The hood covers the motor and drive at the front of a treadmill's deck. Zero is the deck's pivot axis.

- Under it turn a 140 mm flywheel (35 behind, 15 up) and a 90 mm pulley (165 behind, 37.5 up, 222 to 244 left of centre).
- A 406 mm belt comes out rearward over a board; board top 58 up, belt top 60 up. No finger may follow it in.
- It meets a belly pan 582 mm wide along a level rim 16 up, its front 110 ahead and its rear 237 behind.
- Foot rails, 78 high, begin 365 behind; their outer skirts end 42 up. Their screws, 245 each side and 385 behind, can hold the hood too.
- Frame tabs take 4.2 mm screws 270 each side, 34 up, at the front.
- Pivot spacers of 38 mm pass through both sides.
- Electronics give off about 40 W, and the motor about 260 W more at full load; warm air must leave away from the user.
- 50,000 a year.

Live parts and heat lie underneath, so the hood is moulded in flame-retardant ABS, with a 3 mm wall. Its arched top rises to 119 mm, and its inside is about 26 mm clear of the flywheel.

The rear edge is scooped in a 650 mm radius, which gives the runner more belt. Over the belt its lip is 64 mm up, a 4 mm gap, and this slot is only 5 mm wider than the belt on each side. Beside it the hood comes down to 1 mm above the board, so fingers stay out.

Two 3 mm tabs at the rear slip under the foot rails and share their screws; two more screws go in at the front. That leaves no screw in the top. Shallow arched notches in the sides clear the pivot spacers by 2 mm.

Thirty-five slots of 40 × 4 mm in the front wall let the warm air out ahead of the machine. Slots and front screw holes point the same way, so a single slide in the mould forms them all.

CAD program (FreeCAD, mm):

```python
"""Hood."""

import FreeCAD as App
import Part
from FreeCAD import Vector
from math import radians, sin, tan

SIDES = (1, -1)  # right, left
WALL = 3  # of the large mouldings
CLEAR = 4.6
SPACER_D = 38
FRAME_X = 270
PLATFORM_Z = 40
PLATFORM_T = 18
DECK_TOP = PLATFORM_Z + PLATFORM_T
BELT_W = 406
RAIL_OUT = 290
RAIL_TOP = 78
RAIL_SKIRT = 42
RAIL_FRONT = -365
HOOD_SCREW = (245, -385)
HOOD_FRONT, HOOD_CREST, HOOD_NOSE_Z, SEAM_Z = 110, (-100, 119), 85, 16
HOOD_LIP_Z, HOOD_LIP_HALF = 64, BELT_W / 2 + 5
SCOOP_HALF, SCOOP_Y, SCOOP_R, HOOD_SCREW_Z = 216, -188, 650, 34
PAN_REAR = -237


def run(height, angle=1):
    """How far a face that leans by angle moves over its height."""
    return height * tan(radians(angle))


def outline(points, corner, r):
    """A polygon with one rounded corner."""
    i = points.index(corner)
    others = [*points[i + 1 :], *points[:i]]
    u = (others[-1] - corner).normalize()
    v = (others[0] - corner).normalize()
    half_angle = u.getAngle(v) / 2
    start = corner + u * (r / tan(half_angle))
    end = corner + v * (r / tan(half_angle))
    middle = corner + (u + v).normalize() * (r / sin(half_angle) - r)
    sides = Part.makePolygon([end, *others, start])
    return Part.Face(Part.Wire([*sides.Edges, Part.Arc(start, middle, end).toShape()]))


def mirrored(half):
    return [*half, *[(-x, z) for x, z in reversed(half)]]


def along_y(points, start, end):
    corners = [Vector(x, start, z) for x, z in [*points, points[0]]]
    return Part.Face(Part.makePolygon(corners)).extrude(Vector(0, end - start, 0))


def block(x0, x1, y0, y1, z0, z1):
    return Part.makeBox(x1 - x0, y1 - y0, z1 - z0, Vector(x0, y0, z0))


def hood_body(inset):
    rear, front, half = RAIL_FRONT + 0.3 + inset, HOOD_FRONT - inset, RAIL_OUT + 1 - inset
    left = -half - 5
    start = Vector(left, rear + run(RAIL_TOP - DECK_TOP), RAIL_TOP - inset)
    crest = Vector(left, HOOD_CREST[0], HOOD_CREST[1] - inset)
    nose = Vector(left, front - run(HOOD_NOSE_Z - SEAM_Z), HOOD_NOSE_Z - inset)
    sides = along_y(
        mirrored([(half + run(SEAM_Z), 0), (half - run(130 - SEAM_Z), 130)]), rear - 5, front + 5
    )
    lower = Part.makePolygon([
        nose,
        Vector(left, front + run(SEAM_Z), 0),
        Vector(left, rear - run(DECK_TOP), 0),
        start,
    ])
    section = Part.Face(Part.Wire([Part.Arc(start, crest, nose).toShape(), *lower.Edges]))
    body = section.extrude(Vector(-2 * left, 0, 0)).common(sides)
    edges = [e for e in body.Edges if e.CenterOfMass.y > rear + 5 and e.CenterOfMass.z > 5]
    body = body.makeFillet(9 - inset, edges)

    lip, r = RAIL_TOP + 2 - 0.9 * inset, SCOOP_R + inset
    profile = outline(
        [
            Vector(0, 0, -5),
            Vector(r - run(lip + 5, 2), 0, -5),
            Vector(r, 0, lip),
            Vector(r + 160, 0, lip + 53),
            Vector(0, 0, lip + 53),
        ],
        Vector(r, 0, lip),
        8 - inset,
    )
    flanks = along_y(
        mirrored([
            (SCOOP_HALF + inset - run(HOOD_LIP_Z + 5, 3), -5),
            (SCOOP_HALF + inset + run(70, 3), HOOD_LIP_Z + 70),
        ]),
        rear - 10,
        front,
    )
    scoop = (
        profile.revolve(Vector(0, 0, 0), Vector(0, 0, 1), 360)
        .translated(Vector(0, SCOOP_Y - SCOOP_R, 0))
        .common(flanks)
    )
    return body.cut(scoop)


def hood_trim():
    far = RAIL_OUT + 80
    rim = outline(
        [
            Vector(-far, RAIL_FRONT - 110, -60),
            Vector(-far, RAIL_FRONT - 110, RAIL_SKIRT),
            Vector(-far, PAN_REAR - 5, RAIL_SKIRT),
            Vector(-far, PAN_REAR + 2, SEAM_Z),
            Vector(-far, HOOD_FRONT + 80, SEAM_Z),
            Vector(-far, HOOD_FRONT + 80, -60),
        ],
        Vector(-far, PAN_REAR - 5, RAIL_SKIRT),
        18,
    )
    inner = RAIL_OUT - WALL - 0.5
    return [
        rim.extrude(Vector(2 * far, 0, 0)),
        Part.makeCylinder((SPACER_D + 4) / 2, 2 * far, Vector(-far, 0, 0), Vector(1, 0, 0)),
        block(-inner, inner, RAIL_FRONT - 110, -300, 0, DECK_TOP),
        block(-SCOOP_HALF - 5, SCOOP_HALF + 5, RAIL_FRONT - 110, -120, 0, DECK_TOP + 1),
        block(-HOOD_LIP_HALF, HOOD_LIP_HALF, RAIL_FRONT - 110, -120, 0, HOOD_LIP_Z),
    ]


def hood_front_holes():
    """Two screw holes, and the slots by which warm air leaves."""
    y = HOOD_FRONT - 6
    screws = [
        Part.makeCylinder(CLEAR / 2, 86, Vector(s * FRAME_X, y, HOOD_SCREW_Z), Vector(0, 1, 0))
        for s in SIDES
    ]
    low, high = 54 - 18, 54 + 18
    a, b = Vector(-2, y, low), Vector(2, y, low)
    c, d = Vector(2, y, high), Vector(-2, y, high)
    section = Part.Wire([
        Part.Arc(a, Vector(0, y, low - 2), b).toShape(),
        Part.LineSegment(b, c).toShape(),
        Part.Arc(c, Vector(0, y, high + 2), d).toShape(),
        Part.LineSegment(d, a).toShape(),
    ])
    slot = Part.Face(section).extrude(Vector(0, 86, 0))
    slots = [slot.translated(Vector(14 * i, 0, 0)) for i in range(-17, 18)]
    return [*screws, *slots]


x, y = HOOD_SCREW
hood = hood_body(0)
for tool in [hood_body(WALL), *hood_trim(), *hood_front_holes()]:
    hood = hood.cut(tool)
for s in SIDES:  # tabs under the foot rails
    hood = hood.fuse(
        block(s * x - 20, s * x + 20, y - 14, RAIL_FRONT + 2, DECK_TOP, DECK_TOP + WALL)
    )
    hood = hood.cut(Part.makeCylinder(CLEAR / 2, RAIL_TOP - DECK_TOP, Vector(s * x, y, DECK_TOP)))

result = hood.removeSplitter()
Part.show(result)
```
